A robot's head nods on a small servo held in a fork. Design the driven cheek of that fork, measured from the nodding axis.

The servo's horn is 30 mm across and stands 6 mm proud of a 42 mm square case. It has a 14 mm pilot, 2 mm high, and four M3 threads, 10 mm deep, on a 22 mm circle. Below, the fork's base is a block 42 mm wide that fills the height from 36 to 44 mm under the axis. Its end face is flush with the horn's face and has three M3 threads, also 10 mm deep, 40 mm under the axis: one in the middle and one 13 mm to each side.

The whole fork turns over a fixed plate whose surface is 46 mm under the axis. The drive gives 10.2 N m at its peak; the head weighs 1.1 kg. Two a year.

Horn and base present one flush plane, so a flat cheek joins them. I mill it from 6061-T6, 42 mm wide to match the case and round about the axis.

At 7 mm thickness, an M3 × 16 screw reaches 9 mm into threads 10 mm deep, at the horn and at the base alike, so one screw length serves both ends.

A 14 mm hole with a lead-in on the inner face centres the cheek on the horn. At peak torque the four horn screws see 10.2/0.011 = 930 N together. At about 2.5 kN of clamping each, friction holds 4 × 2.5 × 0.15 = 1.5 kN, so this horn needs no dowels.

The base does need them. The whole torque also turns the cheek about its row of three screws there, and the middle one has next to no lever. The outer two hold 2 × 2.5 × 0.15 × 13 = 9.75 N m, 4% short of the peak, so with screws alone the cheek could slip within the play of their holes. Two 4 × 10 mm dowels therefore sit 40 mm under the axis and 6.5 mm to each side of the middle. They go in through 4.02 mm holes in the cheek and are pressed 5 mm into the base, whose designer is asked for two holes in line with them, reamed to 3.99 mm and 5.5 mm deep. Each dowel takes 10.2/0.013 = 785 N at most, or 39 MPa on the aluminium.

The lower end runs to 45.5 mm. The 1.5 mm chamfer round the outer face then ends level with the base at 44 mm, and 0.5 mm stays free above the fixed plate.

The model, in CadQuery:

```python
"""Neck horn plate."""

import cadquery as cq

NECK_Z = 318  # neck pitch axis above the waist yaw flange
CLEAR = {3: 3.4, 4: 4.5, 5: 5.5, 6: 6.6}
SMALL = dict(side=42, proud=6, circle=22, screws=4, pilot=14)
BEVEL, LEAD_IN = 1.5, 0.5
DOWEL_SLIP = 4.02
CHEST_TOP = 268
NECK_T = 7
NECK_BASE_T = 8
NECK_REACH = NECK_Z - CHEST_TOP - SMALL["proud"]
NECK_SCREWS = [(NECK_BASE_T / 2, y) for y in (-13, 0, 13)]
NECK_DOWELS = [(NECK_BASE_T / 2, y) for y in (-6.5, 6.5)]  # take the peak torque that friction would let slip


def lug_holes(reach, screws):
    return [(reach - back, y) for back, y in screws]


half = SMALL["side"] / 2
holes = lug_holes(NECK_REACH, NECK_SCREWS)
dowels = lug_holes(NECK_REACH, NECK_DOWELS)

# The axis is z, the inner face z = 0, the bridge toward +x.
plate = (
    cq.Workplane("XY")
    .moveTo(0, -half)
    .lineTo(NECK_REACH + BEVEL, -half)
    .lineTo(NECK_REACH + BEVEL, half)
    .lineTo(0, half)
    .threePointArc((-half, 0), (0, -half))
    .close()
    .extrude(NECK_T)
    .faces(">Z")
    .edges()
    .chamfer(BEVEL)
)

# The H7 hole for the horn's pilot, with its lead-in
plate = (
    plate.faces(">Z")
    .workplane(origin=(0, 0, 0))
    .hole(SMALL["pilot"])
    .faces("<Z")
    .edges(cq.selectors.RadiusNthSelector(0))
    .chamfer(LEAD_IN)
)

# The horn's screw circle
plate = (
    plate.faces(">Z")
    .workplane(origin=(0, 0, 0))
    .polarArray(SMALL["circle"] / 2, 0, 360, SMALL["screws"])
    .hole(CLEAR[3])
)

# Screws and dowels into the bridge
plate = plate.faces(">Z").workplane(origin=(0, 0, 0)).pushPoints(holes).hole(CLEAR[3])
result = plate.faces(">Z").workplane(origin=(0, 0, 0)).pushPoints(dowels).hole(DOWEL_SLIP)
```
